Each barrel of an oil distributor is closed from below by a removable cap, 60,000 a year in all. Take the barrel's lower face as zero, up as positive. The barrel is threaded M10x1 to +13.5.

Above the cap works a spring-loaded piston. Its spring is 7 mm outside and must be 24 mm long when its upper end is at +27. The piston's stem, 4.9 mm across, ends at +9 at rest and must be stopped after 6 mm of travel; this sets the oil dose, so the stop has to be accurate. A 3 mm indicator pin goes on down to −5 at rest. It must then be hidden, and stand out by 5 mm or more at full stroke.

The piston pushes down with up to 141 N. The spring's room is dry and has to breathe. Neighbouring caps are 16 mm away, and a fitter must be able to undo each one with an ordinary tool.

Both spring and stem call for a floor at +3: 27 − 24 for the spring, 9 − 6 for the stem. So one floor seats the spring and stops the stroke. It is cut in the same chucking as the shoulder, because the distance between them sets the dose.

The cap is turned from brass bar and its hexagon milled. A 12 mm threaded shank holds a bore 7.3 mm across and 9 deep, which keeps the 7 mm spring upright. That leaves about 0.7 mm under the thread's root. The thread relief lies below the floor, where only the pin's hole passes and 49 mm² is left to take the tightening.

The 3.2 mm hole guides the pin and lets air in and out; coolant mist can follow it. The head is 5.5 mm high, so the pin hides by 0.5 mm at rest and shows 5.5 when charged. At 11 mm across flats, the hexagon's shoulder bears all round the M10 thread and leaves over 3 mm between neighbours' corners.

The part in CadQuery (millimetres):

```python
"""Cap. Origin on the shoulder. Its floor seats the spring and stops the piston's stem."""

from math import cos, radians, tan
import cadquery as cq

BOTTOM = 5.5
EDGE = 0.3
M10 = 10
RELIEF, RELIEF_L, START = 1.5, 2, 0.7
SLOPE = tan(radians(30))
HEX_RIM = 0.1
ROOF_Z = 37.5
PISTON_L = 5
SPRING_L = 24
SPRING_Z = ROOF_Z - PISTON_L - SPRING_L
CAP_HEX = 11
CAP_H, CAP_FLOOR = BOTTOM, SPRING_Z - BOTTOM
CAP_SHANK_L, CAP_BORE_D, VENT_D = 12, 7.3, 3.2  # shank with the spring's seat; pin guide that lets the air out


# male thread from the end of its relief to its chamfered start
shank = (
    cq.Workplane("XZ")
    .polyline([
        (0, 0),
        ((M10 - RELIEF) / 2, 0),
        ((M10 - RELIEF) / 2, RELIEF_L),
        (M10 / 2, RELIEF_L),
        (M10 / 2, CAP_SHANK_L - START),
        (M10 / 2 - START, CAP_SHANK_L),
        (0, CAP_SHANK_L),
    ])
    .close()
    .revolve(360, (0, 0, 0), (0, 1, 0))
)

# hexagon with a 30 degree chamfer at its outer end
rim = CAP_HEX / 2 - HEX_RIM
hex_chamfer = (
    cq.Workplane("XZ")
    .polyline([(rim, -CAP_H), (rim + 1, -CAP_H - SLOPE), (rim + 1, -CAP_H + SLOPE)])
    .close()
    .revolve(360, (0, 0, 0), (0, 1, 0))
)
head = (
    cq.Workplane("XY", origin=(0, 0, -CAP_H))
    .polygon(6, CAP_HEX / cos(radians(30)))
    .extrude(CAP_H)
    .cut(hex_chamfer)
)

cap = (
    head.union(shank)
    .faces(">Z").workplane(origin=(0, 0, CAP_SHANK_L))
    .cboreHole(VENT_D, CAP_BORE_D, CAP_SHANK_L - CAP_FLOOR)
    .faces(">Z").edges(cq.selectors.RadiusNthSelector(0))
    .chamfer(EDGE)
)

result = cap
```
